- The half of a toy robot's left boot that faces the other boot. The boots keep a top-heavy figure standing, so a whole boot should weigh about 30 g.
- Datum: the sole under the knee, on the boot's seam plane; y backward, z up, distances from the seam.
- Outer half: its 4.8 mm knee pivot at z = 24.5 crosses the seam and must seat 3.6 mm inside this half. A 3.3 mm spigot, 1 mm high, stands at y = -8.5, z = 5.9. Both take 2 mm screws, 8 mm long, driven from this side.
- Thigh: a disc 13.8 mm across and 6.9 mm thick turns on the pivot. Its lug, 2.6 mm wide, hangs 9.2 mm below the axis and must be stopped at 25° each way.
- The other boot's seam is 23.5 mm away, so this half has 11.7 mm.
- Floor contact, 1 m drops; 200,000 a year.

Weight low down is the boot's task, so it is die-cast zinc with 0.9 mm walls, tumbled and painted.

The pivot seats on a boss 7 mm across, 3.6 mm from the seam. That sets the gap for the thigh's disc however hard the screw is driven. The knee screw's head sits 5.2 mm deep, which puts 6.4 mm of its length in the pivot. The lower screw has a tube with a seat for the spigot.

Two pins, 2.7 mm across and 8.6 mm from the knee's axis, stop the lug.

The core draws out toward the seam, so the inner floor slopes 1.8° while the sole slopes 0.7°. The sole is 0.9 mm thick at the seam and about 1.1 mm at its edge. The widest point is about 11.4 mm from the seam, just clear of the other boot. Pads on shin and toe are styling.

CAD program (CadQuery, mm):

```python
"""Left inner boot."""

import math
import cadquery as cq

DRAFT, BOSS_DRAFT, ROUNDNESS = 1.5, 1.2, 0.15
ZINC_WALL = 0.9
SEAM = 0.1  # each rim stands back by this, so that the spigots seat first and the screws load the joints
PLAY = 0.1
CLEAR_D = 2.3
RECESS_D = 4.3
TUBE_D = 6.6  # round a recess
SPIGOT_D, SPIGOT_H = 3.4, 1  # locates one shell in the other
SCREW_SEAT = 2.8  # from a seam to the face under the screw's head
KNEE_Z, KNEE_R, KNEE_HALF, KNEE_SWING = 24.5, 6.9, 3.45, 25
CHEEK = [(7, 3.7), (5.9, 5.8), (3.6, 7.3)]  # radius, across
HUB = [(4.9, 5), (4.7, 7.4), (2.9, 9.1)]  # radius, across
HUB_BOSS_D = 7
KNEE_SEAT = 5.2
CHEEK_GAP = KNEE_HALF + 1.5 * PLAY  # from the seam to each cheek, which the pivot holds apart
LUG_HALF = 1.3
STOP_D = 2.7
STOP_RING = 8.6
SHIN = [(2, 11.1, -13, 11.6), (10, 10.9, -11.6, 11.2), (18, 10.2, -9.9, 10.6), (25, 9.4, -8.5, 10), (33, 8.4, -6.9, 9.2)]  # z, half width, front, back
FOOT = [(-1, 10.6, -17, 13.8), (5, 10.5, -16, 13.5), (11, 10.1, -13.2, 11.9), (16, 9.6, -10, 9.8), (21, 9, -7.4, 8.4)]
BOOT_FULLNESS, SOLE_DRAFT = 6.5, 0.7
FLOOR_DRAFT = 1.8  # inside, the floor rises from the seam, so that the core draws out
SHIN_EDGE = [(-13, 23.2), (-2, 4.5)]  # its lower edge, y and z
SHIN_TOP, SHIN_BROW, SHIN_SLOPE = 30.4, -5.6, 39
SHIN_PADS = [(0.3, 7.7, 21, 28.6), (0.75, 6.7, 22.4, 27.2)]  # height, half width, from and to z
SHIN_PAD_BEVEL = 12
TOE_HALF, TOE_FRONT, TOE_BACK = 11.3, 8.6, 8.6
TOE_BOTTOM, TOE_WAIST, TOE_TOP = -7, 2.4, 11.2
TOE_ACROSS, TOE_CORNERS = 4, (2.3, 2.3, 2.3, 2.3)  # fullness
TOE_Y, TOE_CREASE = -12.7, -12.1
TOE_ROOM = [(-1, 1.7), (6.3, 1.4), (8.6, -0.9), (14, -1.1), (14, -13), (-1, -13)]  # its plan, from the crease
TOE_PADS = [(0.4, 7, -25, 120), (0.8, 5.7, 24, 85), (1.2, 4.7, 32, 78), (0.7, 4.7, 9, 17), (0.7, 4.7, -5, 3)]  # height, half width, from and to degrees over the toe
BOOT_SCREW = (-8.5, 5.9)  # y, z
THIGH_DEPTH = 5
SIDES = (1, -1)


def tan(degrees):
    return math.tan(math.radians(degrees))


def polar(radius, degrees):
    return radius * math.cos(math.radians(degrees)), radius * math.sin(math.radians(degrees))


def quarter(fullness):
    """A quarter of an oval of size 1, from (1, 0) to (0, 1). A share of a true circle gives its flats their draft."""
    ways = [polar(1, k / 2) for k in range(181)]
    return [(c * (r := ROUNDNESS + (1 - ROUNDNESS) / (abs(c) ** fullness + s ** fullness) ** (1 / fullness)), s * r) for c, s in ways]


def evenly(points, count):
    """count + 1 points at even steps along a line of points."""
    points = [cq.Vector(p) for p in points]
    run = [0]
    for a, b in zip(points, points[1:]):
        run.append(run[-1] + (b - a).Length)
    spots, i = [points[0]], 0
    for k in range(1, count):
        s = run[-1] * k / count
        while run[i + 1] <= s:
            i += 1
        spots.append(points[i] + (points[i + 1] - points[i]) * ((s - run[i]) / (run[i + 1] - run[i])))
    return [*spots, points[-1]]


def oval(a0, a, a1, b0, b, b1, corners):
    """Points round an outline that runs from a0 to a1 and from b0 to b1, and is widest at a and b."""
    reaches = ((a1 - a, b1 - b, 1), (a0 - a, b1 - b, -1), (a0 - a, b0 - b, 1), (a1 - a, b0 - b, -1))
    fine = [(a + da * u, b + db * v) for (da, db, way), n in zip(reaches, corners) for u, v in quarter(n)[::way][1:]]
    start = len(fine) * 7 // 8
    return evenly(fine[start:] + fine[:start + 1], 36)[:-1]


def lofted(sections):
    wires = []
    for points in sections:
        edge = cq.Edge.makeSpline([cq.Vector(*p) for p in points], periodic=True, parameters=list(range(len(points) + 1)))
        wires.append(cq.Wire.assembleEdges([edge]))
    return cq.Workplane(obj=cq.Solid.makeLoft(wires))


def column(rows, grow=0.0):
    """A smooth upright body through rows of z, half width, front and back."""
    outlines = [(z, oval(half + grow, 0, -half - grow, front - grow, (front + back) / 2, back + grow, [BOOT_FULLNESS] * 4)) for z, half, front, back in rows]
    return lofted([[(p.x, p.y, z) for p in outline] for z, outline in outlines])


def pin(at, d, length, flare=-DRAFT):
    """A drafted pin or hole along x, d across where it starts."""
    at, along = cq.Vector(*at), cq.Vector(1, 0, 0)
    if flare:
        return cq.Workplane(obj=cq.Solid.makeCone(d / 2, d / 2 + length * tan(flare), length, at, along))
    return cq.Workplane(obj=cq.Solid.makeCylinder(d / 2, length, at, along))


def turned(at, profile):
    """A body of revolution along x through points of radius and height, closed along its axis."""
    x, y, z = at
    corners = [(h, r) for r, h in profile] + [(profile[-1][1], 0), (profile[0][1], 0)]
    return (
        cq.Workplane("XY", origin=at)
        .polyline(corners).close()
        .revolve(360, (0, 0, 0), (1, 0, 0))
        .rotate(at, (x + 1, y, z), 40)
    )


def screw_tube(y, z):
    """The tube round a screw's recess, with a seat for the other shell's spigot."""
    return (
        pin((SEAM, y, z), TUBE_D, 30, BOSS_DRAFT)
        .cut(pin((0, y, z), SPIGOT_D + 2 * PLAY, SPIGOT_H))
        .cut(pin((0, y, z), CLEAR_D, SCREW_SEAT + 0.5, 0))
    )


def recess(y, z, seat=SCREW_SEAT):
    return pin((seat, y, z), RECESS_D, 25, BOSS_DRAFT)


def side_prism(corners, reach=14, taper=1.0):
    """A side view of y and z, drawn outward from the boot's seam."""
    return cq.Workplane("YZ", origin=(-1, 0, 0)).polyline(corners).close().extrude(reach + 1, taper=taper)


def toe(grow=0.0):
    """The surface of the toe, or one so far outside or inside it."""
    outline = oval(-TOE_FRONT - grow, 0, TOE_BACK + grow, TOE_BOTTOM - grow, TOE_WAIST, TOE_TOP + grow, TOE_CORNERS)
    side = [(x, size) for x, size in quarter(TOE_ACROSS) if size > 0.12]
    stations = evenly([(-x, size) for x, size in side] + side[::-1][1:], 16)
    sections = [[(s.x * (TOE_HALF + grow), p.x * s.y, TOE_WAIST + (p.y - TOE_WAIST) * s.y) for p in outline] for s in stations]
    return lofted(sections).translate((0, TOE_Y, 0))


def under_collar(less):
    """All below the boot's top, which slopes away behind the knee."""
    brow = SHIN_BROW - less / 3
    return side_prism([(-30, -5), (20, -5), (20, SHIN_TOP - less - (20 - brow) * tan(SHIN_SLOPE)), (brow, SHIN_TOP - less), (-30, SHIN_TOP - less)])


def over_sole(height, draft):
    """All above a plane that is so high at the seam and rises away from it."""
    corners = [(-4, height - 4 * tan(draft)), (15, height + 15 * tan(draft)), (15, 40), (-4, 40)]
    return cq.Workplane("XZ", origin=(0, 30, 0)).polyline(corners).close().extrude(60)


def shin_side(less):
    """All above the shin guard's lower edge."""
    (y0, z0), (y1, z1) = SHIN_EDGE
    return side_prism([(y0, z0 + 2 * less), (y1 + less / 2, z1 + less), (15, z1 + less), (15, 32), (y0, 32)])


def shin_pad(height, half, low, high):
    """A flat pad on the shin's sloping front, with bevelled edges."""
    (z0, _, y0, _), (z1, _, y1, _) = SHIN[2:4]
    slope, middle = (y1 - y0) / (z1 - z0), (low + high) / 2
    length = 2.6
    grow = 2 * length * tan(SHIN_PAD_BEVEL)
    face = cq.Sketch().rect(2 * half, high - low).vertices().fillet(0.5)
    foot = cq.Sketch().rect(2 * half + grow, high - low + grow).vertices().fillet(0.5)
    plane = cq.Plane((0, y0 + slope * (middle - z0) - height, middle), (1, 0, 0), (0, 1, -slope))
    return cq.Workplane(plane).placeSketch(face, foot.moved(cq.Location((0, 0, length)))).loft(ruled=True)


def toe_pad(height, half, low, high):
    fan = [(TOE_Y - y, TOE_WAIST + z) for y, z in (polar(3, high), polar(18, high - 2), polar(18, (low + high) / 2), polar(18, low + 2), polar(3, low))]
    return (
        toe(height)
        .intersect(turned((0, TOE_Y, TOE_WAIST), [(TOE_FRONT + height + half + 2, -2), (TOE_FRONT + height - 3, half + 3)]))
        .intersect(side_prism(fan, half + 2))
    )


def boot_body():
    """The outside of a boot's half toward +x."""
    (y0, z0), (y1, z1) = SHIN_EDGE
    cap = toe()
    for pad in TOE_PADS:
        cap = cap.union(toe_pad(*pad))
    cap = cap.intersect(side_prism([(-25, -3), (TOE_CREASE, -3), (TOE_CREASE, 15), (-25, 15)]))

    bead = side_prism([(y0 - 0.2, z0), (y1 - 0.2, z1), (y1 + 1.3, z1 - 0.3), (y0 + 1, z0)])
    body = (
        column(FOOT)
        .union(column(SHIN).intersect(shin_side(0)))
        .union(column(SHIN, 0.3).intersect(bead))  # the bead along the shin's edge
    )
    for pad in SHIN_PADS:
        body = body.union(shin_pad(*pad))

    start, middle, end = [(x, r) for r, x in CHEEK]
    cheek = (
        cq.Workplane("XY", origin=(0, 0, KNEE_Z))
        .moveTo(*start)
        .threePointArc(middle, end)
        .lineTo(end[0], 0)
        .lineTo(-1, 0)
        .lineTo(-1, CHEEK[0][0] + 0.1)
        .close()
        .revolve(360, (0, 0, 0), (1, 0, 0))
    )
    return (
        body.intersect(under_collar(0))
        .union(cap)
        .union(cheek)
        .union(turned((0, 0, KNEE_Z), HUB))
        .intersect(over_sole(0, SOLE_DRAFT))
    )


def boot_skin():
    """The half that faces the other boot takes the screws' heads."""
    return boot_body().cut(recess(*BOOT_SCREW)).cut(recess(0, KNEE_Z, KNEE_SEAT))


def boot_room():
    gap = CHEEK_GAP
    stop = KNEE_SWING + math.degrees(math.asin((LUG_HALF + STOP_D / 2) / STOP_RING))
    (dz, dy), half = polar(14, KNEE_SWING + 2), THIGH_DEPTH / 2 + 0.5
    toe_plan = cq.Workplane("XY", origin=(0, 0, -3)).polyline([(x, TOE_CREASE + y) for x, y in TOE_ROOM]).close().extrude(18)
    past_seam = cq.Workplane("YZ", origin=(SEAM, 0, 0)).rect(300, 300).extrude(-150)
    room = (
        column(FOOT, -ZINC_WALL)
        .union(column(SHIN, -ZINC_WALL).intersect(shin_side(ZINC_WALL + 0.2)))
        .union(toe(-ZINC_WALL).intersect(toe_plan))
        .intersect(under_collar(ZINC_WALL + 0.3))
        .intersect(over_sole(ZINC_WALL, FLOOR_DRAFT))
        .union(past_seam)
        .union(pin((-1, 0, KNEE_Z), 2 * KNEE_R + 0.8, gap + 1, -1))
        .union(side_prism([(-half, KNEE_Z), (half, KNEE_Z), (half + dy, KNEE_Z + dz), (-half - dy, KNEE_Z + dz)], gap))
        .cut(pin((gap, 0, KNEE_Z), HUB_BOSS_D, 8, 1))
    )
    down, out = polar(STOP_RING, stop)
    for s in SIDES:
        room = room.cut(pin((SEAM, s * out, KNEE_Z - down), STOP_D, 11, 0.8))
    return room.cut(screw_tube(*BOOT_SCREW)).union(pin((0, 0, KNEE_Z), CLEAR_D, KNEE_SEAT + 0.5, 0))


def make_right_inner_boot():
    return boot_skin().cut(boot_room())


piece = make_right_inner_boot()

result = piece.mirror("YZ")
```
